This piece turns on top of a tank washing head, carries the spinning nozzle hub on its side, and brings it water at 150 bar (225 at the test).

Heights are from the body's top face, on the upright axis. The output shaft comes up from below: 13.97 mm journal, 60 degree cone, M12 × 1 stud 9.5 mm long. A 10.5 × 1 mm O-ring in a 1.5 mm relief at the stud's root seals the joint. Its journal should enter 6 mm, starting at 7.75. Round it stands a fixed bevel pinion, 48.2 mm across and 7.8 high.

The hub turns on a level pin with the same end, on an axis at 27.5 mm height; that journal enters 6 mm too, starting 22 mm from the upright axis. There a 20 mm bush flange runs against this piece. The hub's 50.1 mm crown reaches in to 18.9 mm from the upright axis.

The nozzles sweep 29.5 mm round the level axis, and this piece must touch the tank's floor before they do. Keep it light, and let it drain either way up. Drive torque is 10 N m at most. 300 a year.

One piece of 316 bar, turned to 69 mm and then milled, serves as water block and guard.

Each stud hole is an 11 mm drilling, tapped M12 × 1, with a 12.3 mm bore for the O-ring, a cone and a 14 mm pilot that takes the bending off the stud. The drillings run on and meet where the axes cross, so the water needs no plugged holes. The block round them is 24 mm wide, which leaves 6 mm beside the threads.

A flat 22 mm from the axis faces the hub. Round a 20 mm pad for the bush, a 52 mm recess goes in to 17 mm, partly through into the pocket behind, and clears the crown by 1.9. Underneath, a 50 mm recess clears the pinion.

The rim rises 39 mm above the level axis, 9.5 beyond the nozzles. Behind it a 47 mm deep pocket leaves a 2 mm wall and saves about 0.95 kg. Its 8.5 mm corner radii allow a stout cutter at that depth. Three 8 mm holes drain its floor.

The part in CadQuery (millimetres):

```python
"""Carrier. z = 0 is its underside, 1 mm above the body's top face; the hub is on the -Y side."""

import math
import cadquery as cq

EDGE = 0.5  # chamfer on edges and lead-ins
FINE_EDGE = 0.3
END_PLAY = 0.25  # room at the end of a stack of pieces
DRILL_POINT = 140
INLET_H, BAND_H, UPPER_H = 43, 24.5, 40
FLANGE_T = 6
BOLT_HEAD = 4
JOURNAL_SIZE = 14
JOURNAL_PILOT = 6  # the journal goes this far into the carrier, and takes the bending off the thread's neck
SEAT_D, SEAT_ANGLE = 12.3, 60  # the journal's cone seats in the carrier
STUD_D = 12
STUD_RELIEF_W = 1.5
STUD_CORE, STUD_TAPPED = 11, 11
BUSH_FLANGE = 20
BUSH_T = 1
PINION_H = 6.5
GUARD_D, GUARD_H, GUARD_WALL, GUARD_FLAT, GUARD_GAP = 69, 65.5, 2, 22, 1
AXIS_OVER_BODY, WINDOW_D = 27.5, 52
WINDOW_FLOOR, PINION_ROOM_D, PINION_ROOM_H, BOSS_D = 17, 50, 9, 22
POCKET_L, POCKET_R, BLOCK_W, BLOCK_OVER = 47, 8.5, 24, 12
DRAINS, DRAIN_D, DRAIN_AT, DRAIN_STEP = 3, 8, 19, 60
RISER_PAST, GALLERY_SHORT = 3, 3  # the water holes that meet where the axes cross
Z_FLANGE = BOLT_HEAD
Z_INLET = Z_FLANGE + FLANGE_T
Z_BAND = Z_INLET + INLET_H
Z_UPPER = Z_BAND + BAND_H
Z_TOP = Z_UPPER + UPPER_H
Z_GUARD = Z_TOP + GUARD_GAP
Z_AXIS = Z_TOP + AXIS_OVER_BODY
Z_BOSS = Z_TOP + PINION_H + BUSH_T + END_PLAY


def chamfered(corners):
    """The corners of a half section as plain (diameter, z) points, with their chamfers cut."""
    points = []
    for k, (d, z, *size) in enumerate(corners):
        if not size:
            points.append((d, z))
            continue
        for other in (corners[k - 1], corners[(k + 1) % len(corners)]):
            part = size[0] / math.hypot((other[0] - d) / 2, other[1] - z)
            points.append((d + (other[0] - d) * part, z + (other[1] - z) * part))
    return points


def half_section(corners):
    return [(d / 2, z) for d, z in chamfered(corners)]


def point_length(d):
    return d / 2 / math.tan(math.radians(DRILL_POINT / 2))


def polar(radius, degrees):
    return radius * math.cos(math.radians(degrees)), radius * math.sin(math.radians(degrees))


def seat_length(d):
    """How far the seat's cone runs, from a diameter down to its small end."""
    return (d - SEAT_D) / 2 / math.tan(math.radians(SEAT_ANGLE / 2))


SEAT_FROM, STUD_GLAND_END = JOURNAL_PILOT - seat_length(JOURNAL_SIZE), JOURNAL_PILOT + STUD_RELIEF_W
STUD_SEAT = [(JOURNAL_SIZE + 2 * FINE_EDGE, 0), (JOURNAL_SIZE, FINE_EDGE), (JOURNAL_SIZE, SEAT_FROM), (SEAT_D, JOURNAL_PILOT), (SEAT_D, STUD_GLAND_END), (STUD_D, STUD_GLAND_END)]


def stud_hole_corners(drilled):
    """Water hole, M12 x 1 thread, O-ring bore, cone and pilot for a stud, from the drill's point to the mouth at z = 0."""
    tapped = JOURNAL_PILOT + STUD_TAPPED
    return [(0, drilled + point_length(STUD_CORE)), (STUD_CORE, drilled), (STUD_CORE, tapped), (STUD_D, tapped), *STUD_SEAT[::-1]]


CARRIER_AXIS, CARRIER_BOSS = Z_AXIS - Z_GUARD, Z_BOSS - Z_GUARD
CARRIER_FLOOR, BLOCK_TOP = GUARD_H - POCKET_L, CARRIER_AXIS + BLOCK_OVER
CARRIER_SECTION = [*[(d, CARRIER_BOSS + z, *size) for d, z, *size in stud_hole_corners(CARRIER_AXIS + RISER_PAST - CARRIER_BOSS)], (BOSS_D, CARRIER_BOSS), (BOSS_D, PINION_ROOM_H), (PINION_ROOM_D, PINION_ROOM_H), (PINION_ROOM_D, 0),
                   (GUARD_D, 0, EDGE), (GUARD_D, GUARD_H, FINE_EDGE), (0, GUARD_H)]
DRAIN_PLACES = [polar(DRAIN_AT, 90 + DRAIN_STEP * (k - (DRAINS - 1) / 2)) for k in range(DRAINS)]


def pocket(z, height, round_block):
    """The inside of the guard, above the water block or round it."""
    sketch = (
        cq.Sketch()
        .circle(GUARD_D / 2 - GUARD_WALL)
        .push([(0, GUARD_WALL - GUARD_FLAT - GUARD_D / 2)])
        .rect(GUARD_D, GUARD_D, mode="s")
        .reset()
    )
    if round_block:
        sketch = sketch.push([(0, -GUARD_FLAT)]).slot(2 * GUARD_FLAT, BLOCK_W, angle=90, mode="s").reset()
    sketch = sketch.vertices("<Y").fillet(POCKET_R).reset()
    return cq.Workplane("XY", origin=(0, 0, z)).placeSketch(sketch).extrude(height)


carrier = cq.Workplane("XZ").polyline(half_section(CARRIER_SECTION)).close().revolve(360, (0, 0, 0), (0, 1, 0))
flat = cq.Workplane("XZ", origin=(0, -GUARD_FLAT, 0)).rect(2 * GUARD_D, 2 * GUARD_D).extrude(GUARD_D)
window = (
    cq.Workplane("XZ", origin=(0, -GUARD_FLAT, CARRIER_AXIS))
    .circle(WINDOW_D / 2)
    .circle(BUSH_FLANGE / 2)
    .extrude(WINDOW_FLOOR - GUARD_FLAT)
)
gallery = (
    cq.Workplane("XY", origin=(0, -GUARD_FLAT, CARRIER_AXIS))
    .polyline(half_section([*stud_hole_corners(GUARD_FLAT - GALLERY_SHORT), (0, 0)]))
    .close()
    .revolve(360, (0, 0, 0), (0, 1, 0))
)
drains = cq.Workplane("XY").pushPoints(DRAIN_PLACES).circle(DRAIN_D / 2).extrude(CARRIER_FLOOR + 1)

result = (
    carrier.cut(flat)
    .cut(window)
    .cut(gallery)
    .cut(drains)
    .cut(pocket(BLOCK_TOP, GUARD_H - BLOCK_TOP, False))
    .cut(pocket(CARRIER_FLOOR, BLOCK_TOP - CARRIER_FLOOR, True))
)
```
